Cover for the electronics cabinet of an indoor robot cart. Heights are from the workshop floor, x and y from the cart's middle.

- Deck: 922 × 592 mm with corners cut at 31°, top at 610. It stays on when the cover is lifted off. A push-in rubber seal fills the 1.5 mm slot between the two and sheds drips onto the cover.
- Fixing tabs: M4 threads at x = ±288, height 272, outer faces at y = ±329.
- −x end: a bay for the control panel, 452 × 287 inside, centred at 430.
- +x end: an 80 mm fan at y = −65, height 470, holes 71.5 apart, and a 22 mm buzzer at y = 0, height 380.
- +y side: a 557 × 207 hatch, centred at 415. Six M4 screws hold it to two 590 × 40 strips, bonded inside the cover along the opening's upper and lower edges.
- Four more 22 mm switches: one in the middle of each long side at 556, two on the −x, −y corner at 480 and 383.

Keep within the skirt's plan, 1012 × 682, and above 240, where scanners look out. It sees knocks, dust and coolant drips. 200 a year.

A cover a metre long at 200 a year doesn't repay an injection mould, so ABS sheet is vacuum-formed over one tool and its openings are routed. The sheet starts thicker, as it thins while it stretches to the 3 mm wall.

Forming sets the shape. The sides draw in by 1.2° so that the cover leaves the tool. The vertical corners have large radii, and a 27 mm sloping shoulder, blended by 10 mm, replaces a sharp upper edge where the sheet would thin most.

The cover is 996 × 666 at its lower edge and runs from 250 to 607.5 mm. Its top is open, 1.5 mm clear of the deck all round, so it lifts off past the deck once the seal is pulled out.

The panel opening, 436 × 280, is a little smaller than the bay and hides its edges. Six slots on each side of the +x end pass the cooling air. Four M4 screws through the long sides hold the cover.

The part in CadQuery (millimetres):

```python
"""Shell."""

import math
import cadquery as cq

HALF_LENGTH, HALF_WIDTH = 498, 333
CORNER_REACH, CORNER_ANGLE = 512, 31  # the cut corners: distance from the middle, and the way they face
END_BLEND, SIDE_BLEND = 110, 100
WALL, DRAFT = 3, 1.2  # the formed wall, and the draft of its sides in degrees
LEAN = math.tan(math.radians(DRAFT))
PANEL_HOLE = 22.3
CORNER_ALONG = 4
COVER_GAP = 1.5
SHELL_Z, SHOULDER, SHOULDER_BLEND = 250, 27, 10
DECK_Z, DECK_T, DECK_IN = 610, 5, 37
SHELL_TOP, SHELL_MOUTH = DECK_Z - DECK_T / 2, DECK_IN - COVER_GAP  # the shell lifts off past the deck, once the seal between them is pulled out
BAY_WINDOW, BAY_Z = (436, 280, 32), 430
STOP_Z, START_Z, SELECTOR_Z = 556, 480, 383
BUZZER_Z = 380
TAB_X = 288
TAB_Z = 272
HATCH = (560, 210, 12)
HATCH_Z = 415
VENT, VENT_PITCH, VENT_COUNT, VENT_Y, VENT_Z = (60, 6), 11, 7, 65, 470
FAN_PITCH = 71.5
CLEARANCE = 4.5  # M4


def plan(inset=0.0):
    """The body seen from above: a rectangle with cut and blended corners."""
    length, width, reach = (v - inset for v in (HALF_LENGTH, HALF_WIDTH, CORNER_REACH))
    c, s = math.cos(math.radians(CORNER_ANGLE)), math.sin(math.radians(CORNER_ANGLE))
    half = [(length, -(reach - length * c) / s), (length, (reach - length * c) / s), ((reach - width * s) / c, width), (-(reach - width * s) / c, width)]
    return (
        cq.Sketch()
        .polygon([*half, *[(-x, -y) for x, y in half], half[0]])
        .vertices(">X or <X")
        .fillet(END_BLEND - inset)
        .reset()
        .vertices(">Y or <Y")
        .fillet(SIDE_BLEND - inset)
        .reset()
    )


def on_shell(facing, along, z):
    """A place on the shell's wall, z outward and y up. The wall faces so many degrees from +x; along runs to the right, seen from outside."""
    reach = {0: HALF_LENGTH, 90: HALF_WIDTH}.get(facing % 180, CORNER_REACH) - (z - SHELL_Z) * LEAN
    c, s = math.cos(math.radians(facing)), math.sin(math.radians(facing))
    return cq.Plane(origin=(reach * c - along * s, reach * s + along * c, z), xDir=(-s, c, 0), normal=(c, s, LEAN))


def level_cutter(windows):
    """Carries outlines drawn on the wall level through it."""
    out = windows.plane.zDir
    out = cq.Vector(out.x, out.y, 0).normalized() * (2 * WALL)
    return windows.newObject([cq.Solid.extrudeLinear(w.translate(out * -1), [], out * 2) for w in windows.vals()])


SHELL_STOPS = [on_shell(facing, 0, STOP_Z) for facing in (270, 90)]
START, SELECTOR = (on_shell(180 + CORNER_ANGLE, CORNER_ALONG, z) for z in (START_Z, SELECTOR_Z))
BUZZER = on_shell(0, 0, BUZZER_Z)
SHELL_BOLTS = [on_shell(facing, along, TAB_Z) for facing in (270, 90) for along in (-TAB_X, TAB_X)]
VENTS = [on_shell(0, s * VENT_Y, VENT_Z) for s in (-1, 1)]
HATCH_PLACE = on_shell(90, 0, HATCH_Z)


def shell_body(wall=0.0, below=0.0):
    """The shell's outside, or with wall the room in it; below carries it on under the rim."""
    return (
        cq.Workplane("XY", origin=(0, 0, SHELL_Z - below))
        .placeSketch(plan(wall - below * LEAN))
        .extrude(SHELL_TOP - wall - SHELL_Z + below, taper=DRAFT)
        .faces(">Z")
        .edges()
        .chamfer(SHOULDER - wall * (1 - math.tan(math.radians(22.5))))
        .edges()
        .filter(lambda e: e.BoundingBox().zlen < 1 and e.Center().z > BAY_Z)
        .fillet(SHOULDER_BLEND - wall)
    )


part = shell_body().cut(shell_body(WALL, 1))

mouth = cq.Workplane("XY", origin=(0, 0, SHELL_TOP)).placeSketch(plan(SHELL_MOUTH)).extrude(2 * WALL, both=True)
part = part.cut(mouth)

length, width, radius = HATCH
hatch = cq.Workplane(HATCH_PLACE).rect(length - 2 * radius, width - 2 * radius).offset2D(radius)
part = part.cut(level_cutter(hatch))

length, width, radius = BAY_WINDOW
bay = cq.Workplane("XY").box(2 * 70, length, width).edges("|X").fillet(radius).translate((-HALF_LENGTH, 0, BAY_Z))
part = part.cut(bay)

for place in VENTS:
    slots = cq.Workplane(place).rarray(1, VENT_PITCH, 1, VENT_COUNT - 1).slot2D(*VENT)
    part = part.cut(level_cutter(slots))

for place in [*SHELL_STOPS, START, SELECTOR, BUZZER]:
    part = part.cut(cq.Workplane(place).circle(PANEL_HOLE / 2).extrude(WALL + 1, both=True))
for place in SHELL_BOLTS:
    part = part.cut(cq.Workplane(place).circle(CLEARANCE / 2).extrude(WALL + 1, both=True))
fan_bolts = cq.Workplane(VENTS[0]).rarray(FAN_PITCH, FAN_PITCH, 2, 2).circle(CLEARANCE / 2).extrude(WALL + 1, both=True)
part = part.cut(fan_bolts)

result = part
```
